Needed: 400 a year, two for each robot arm. The part is the undriven pivot between a forked link and the link inside the fork, and the cables pass through its middle.

Measured inward from the fork cheek's outer face:

- The cheek is 9 mm thick, with a 40 mm bore and six M3 threads on a 48 mm circle.
- The inner link's face lies at 10.5 mm. A 25 × 37 × 7 mm ball bearing sits flush with it, from 10.5 to 17.5. Its outer ring slides in the link.
- A driven joint on the far side of the fork already fixes the axis, so this pivot must not force a second centre on it.
- Radial load: 250 N at most, swinging up to 230°.
- Seven leads pass in a bundle 17.5 mm across, inside a snap-in plastic liner with a 1 mm wall. They turn off sideways just outside the cheek.
- It is fitted from outside. Dry, indoors.

The bearing and the bundle settle the size between them. The bundle and liner need 19.5 mm, and the bearing's bore is 25 mm. A 22 mm bore gives the leads 20 mm inside the liner and leaves 1.5 mm of wall under the bearing. That wall calls for steel: C45, turned, with the seat ground for a light press fit. Bending is small. 250 N at 3.5 mm from the seat's shoulder is 0.9 N·m, or 1.4 MPa in the 25/22 mm tube.

The pilot is 39.9 mm in the 40 mm bore. With that 0.1 mm of play the stub centres itself on the bearing before its six screws are drawn, and the axis stays where the driven side puts it.

A 27.5 mm shoulder stops the inner ring only. The bore widens to 32 mm at the outer end, so the leads can start their turn inside the cheek. At the inner end it steps to 23 mm, where the liner's barb catches. The step reaches 1 mm under the bearing and leaves 1 mm of wall there, at the tube's free end, where there is next to no bending. The flange is 3 mm thick.

The model, in FreeCAD:

```python
"""Arm stub. z runs outward from the fork's middle; the cheek's outer face is at z = 63."""

import math
import FreeCAD as App
import Part
from FreeCAD import Vector

TURRET_HALF = 52.5
FORK_HALF = 54
CHEEK_Y = 63
BEARINGS = {"695": (5, 13, 4), "688": (8, 16, 5), "6800": (10, 19, 5), "6802": (15, 24, 5), "6805": (25, 37, 7)}  # all sealed on both sides, 2RS
SEAT_TIGHT = 0.006  # ground k5 under an inner ring
STUB_PILOT, STUB_FLANGE, STUB_RING, STUB_BORE = 40, (56, 3), (48, 3, 6), 22
STUB_FLOAT = 0.1  # a stub centres itself on its bearing before its screws are drawn
BUSH_BARB = (0.3, 1.3)
CLEARANCE = {2.5: 2.9, 3: 3.4, 4: 4.5, 5: 5.5, 8: 9}


def polar(r, angle, centre=(0, 0)):
    return (centre[0] + r * math.cos(math.radians(angle)), centre[1] + r * math.sin(math.radians(angle)))


def ring(pattern, start=0.0, centre=(0, 0)):
    pcd, _, count = pattern
    return [polar(pcd / 2, start + 360 * k / count, centre) for k in range(count)]


def stub(bearing, faces, pilot, flange, pattern, bore, start):
    """A hollow stub for a support bearing, along z. faces: z of the inner link's side, of the cheek's inside and of its outside."""
    d, _, width = BEARINGS[bearing]
    link, fork, cheek = faces
    tip = link - width - 0.5
    top = cheek + flange[1]

    # radii of the outside and of the bore, from the tip up
    seat_r, shoulder_r = (d + SEAT_TIGHT) / 2, (d + 2.5) / 2
    pilot_r, flange_r = (pilot - STUB_FLOAT) / 2, flange[0] / 2
    mouth_r, bore_r, recess_r = (bore + 1) / 2, bore / 2, (pilot - 8) / 2
    mouth_end, bore_end = tip + BUSH_BARB[1] + 0.2, fork + 3

    # (radius, z) with every standing edge chamfered
    outside = [
        (seat_r - 0.3, tip), (seat_r, tip + 0.3), (seat_r, link),
        (shoulder_r - 0.3, link), (shoulder_r, link + 0.3), (shoulder_r, fork),
        (pilot_r - 0.8, fork), (pilot_r, fork + 0.8), (pilot_r, cheek),
        (flange_r - 0.8, cheek), (flange_r, cheek + 0.8), (flange_r, top - 0.8), (flange_r - 0.8, top),
    ]
    inside = [
        (mouth_r + 0.3, tip), (mouth_r, tip + 0.3), (mouth_r, mouth_end),
        (bore_r + 0.1, mouth_end), (bore_r, mouth_end + 0.1), (bore_r, bore_end - 0.8), (bore_r + 0.8, bore_end),
        (recess_r, bore_end), (recess_r, top - 0.8), (recess_r + 0.8, top),
    ]
    points = [Vector(r, 0, z) for r, z in outside + inside[::-1]]
    section = Part.Face(Part.makePolygon(points + points[:1]))
    body = section.revolve(Vector(0, 0, 0), Vector(0, 0, 1), 360)

    # screw holes through the flange
    holes = [Part.makeCylinder(CLEARANCE[pattern[1]] / 2, flange[1] + 2, Vector(x, y, cheek - 1))
             for x, y in ring(pattern, start)]
    return body.cut(holes)


result = stub("6805", (TURRET_HALF, FORK_HALF, CHEEK_Y), STUB_PILOT, STUB_FLANGE, STUB_RING, STUB_BORE, 0)
Part.show(result)
```
